A warehouse robot's swivel castors hang from the ends of rocking arms. This part joins a castor to its arm. Datum: the swivel axis, x outward from the robot, y along it, mm.

- Castor: top plate 100 × 115 (x by y), four M10 screws at (±35, ±42.5), changed on site when worn.
- Arm: steel plate 15 thick standing upright, from x = 0 to x = 15, with a straight lower edge 10 above the castor's top plate. Permanent joint.
- Load: 1.65 kN upward, doubled for shocks. The wheel trails by 45 in any direction, so the force can act 45 to the side of the axis.
- Screw heads and a key need room beside the arm.
- Dry floors, some wet cleaning.
- 400 a year.

The worst moment comes when the castor trails sideways. Then 3.3 kN acts 45 mm from the arm's face and bends the foot about the weld: 3,300 × 45 = 149 N m. On a plate 115 mm long and 10 mm thick that is 149,000/(115 × 10²/6) = 78 MPa, a third of what S235 bears before it yields. The castor's own plate helps, but I don't count on it.

So a flat 10 mm plate is enough, with no gussets in the way of the screws. It is laser-cut, welded to the arm's lower edge and zinc-plated together with it.

I give it the outline of the castor's plate, 100 × 115 mm with 5 mm corners, so that the castor is backed all over. The four holes are 11 mm, for M10 screws that drop in from above. An M10 head is 16 mm across, so it stays 12 mm from the arm on the near side and 27 mm on the other, which leaves room for the weld and a key.

The model, in CadQuery:

```python
"""Rocker foot."""

import cadquery as cq

CLEAR = {3: 3.4, 4: 4.5, 5: 5.5, 6: 6.6, 8: 9, 10: 11}  # clearance holes, ISO 273 medium


def four(x, y):
    return [(x, y), (-x, y), (-x, -y), (x, -y)]


THIN = 5
PLATE = 10
CASTOR_PLATE = (100, 115, 12)
CASTOR_BOLTS = four(35, 42.5)


def make_rocker_foot():
    return (
        cq.Workplane("XY")
        .box(*CASTOR_PLATE[:2], PLATE, centered=(True, True, False))
        .edges("|Z")
        .fillet(THIN)
        .faces(">Z")
        .workplane(origin=(0, 0, PLATE))
        .pushPoints(CASTOR_BOLTS)
        .hole(CLEAR[10])
    )


result = make_rocker_foot()
```
